Two upright cheeks hold the pilot's camera at the nose of a quadcopter. At their lower front corners they need a tie that keeps them parallel and meets the ground before the lens does.

The cheeks' inner faces are 23 mm apart. Each is 5 mm thick there and has a 3.2 mm hole for an M3 screw, 11 mm long, driven from outside. Both holes lie on one axis, 7 mm above the floor. The lens barrel comes down to 13.7 mm above the floor, just behind that axis.

The aircraft weighs about 1.37 kg. Take ten times its weight, 134 N, across the middle of the tie as a nose-first knock. It gets wet grass and grit. One per aircraft, 2,000 a year.

A round bar 23 mm long sets the distance between the cheeks by its own length, so the ends must be square. I turn it from 7075 and anodise it against wet grass.

The diameter is 5 mm. Its top is then 9.5 mm above the floor, about 4 mm below the lens barrel. A 134 N knock at mid-span gives 134 × 23 / 4 = 770 N mm. On a 5 mm bar with a 2.5 mm bore that is 67 MPa, far below what 7075 bears.

The bore runs right through, so one drilling serves both M3 threads. Each thread is 8 mm deep. The screws reach 6 mm in after passing the cheeks, so they clamp before they bottom. Small 0.3 mm chamfers break the outer edges.

The model, in FreeCAD:

```python
"""Cage bar, drawn standing on end: z = 0 is one end face, not the floor, and z runs along the axis that lies across the aircraft."""

import FreeCAD as App
import Part
from FreeCAD import Vector

POST_D = 5
POST_THREAD = 8
CAGE_WIDE = 23
LEAD_IN = 0.3
long = CAGE_WIDE
d = POST_D
thread = 3
core = 2.5

part = Part.makeCylinder(d / 2, long)
part = part.makeChamfer(LEAD_IN, [e for e in part.Edges if isinstance(e.Curve, Part.Circle)])
part = part.cut(Part.makeCylinder(core / 2, long))
for z in (0, long - POST_THREAD):
    part = part.cut(Part.makeCylinder(thread / 2, POST_THREAD, Vector(0, 0, z)))

result = part
Part.show(result)
```
